A sensor mast stands on a tubular arch over the roof of a delivery vehicle. Under the roof a rail must carry the arch's two legs; one per vehicle, 100 a year.

Datum: the vehicle's middle, at the level of the legs' feet.

- The rail runs between two 30 × 30 mm side rails whose inner faces stand 930 mm apart and whose tops lie at the datum level. It is joined to them permanently.
- Legs: 25 mm diameter, standing on the rail at 448 mm to each side. An M8 screw from below draws each one down. It passes through a 13 mm steel sleeve that is welded into the rail.
- Below, a locker's ceiling fittings reach up to 40 mm under the datum; the screws' heads need 8 mm of that.
- Load: someone pulls the mast with 200 N, 560 mm above the datum, in any direction.
- Dry space, some condensation.

A fore-and-aft pull is the hard case: 200 N × 0.56 m = 112 N m tries to roll the rail, 56 N m at each leg. A closed section resists that best.

Between the legs' feet and the ceiling's fittings there are 40 mm, of which a screw head takes 8. A 30 mm square tube fits with 2 mm to spare and lies flush with the side rails.

With a 2 mm wall the shear stress is 56,000 / (2 × 28² × 2) = 18 MPa. Even several times that at the holes is harmless in S355. The legs stand only 17 mm from the rail's ends, so the torque goes almost straight into the side rails.

The tube is sawn square to 930 mm. In a jig it gets a 13.2 mm hole through top and bottom at 448 mm to each side, for the sleeves that keep the screws from crushing it. A plain tube would take neither sleeves nor screws. The holes' centres lie 17 mm from the rail's ends, which leaves 10.4 mm of wall beyond each hole. It is powder coated with the whole frame.

The model, in CadQuery:

```python
"""Arch rail, drawn on end: z runs along it from its right end, and y points up in the vehicle. The brief's datum lies at (0, 15, 465)."""

import cadquery as cq

ARCH_LEG_X = 448
TUBE = 30
POST_X = 480
SLEEVE_D = 13

w, h, wall, length = TUBE, TUBE, 2, 2 * POST_X - TUBE

bore = (
    cq.Workplane("XY")
    .rect(w - 2 * wall, h - 2 * wall)
    .extrude(length)
    .edges("|Z")
    .fillet(0.5 * wall)
)

# through bottom and top, for the sleeves under the arch's legs
screw_holes = (
    cq.Workplane("XZ", origin=(0, 0, length / 2))
    .pushPoints([(0, side * ARCH_LEG_X) for side in (1, -1)])
    .circle((SLEEVE_D + 0.2) / 2)
    .extrude(TUBE, both=True)
)

result = (
    cq.Workplane("XY")
    .rect(w, h)
    .extrude(length)
    .edges("|Z")
    .fillet(1.5 * wall)
    .cut(bore)
    .cut(screw_holes)
)
```
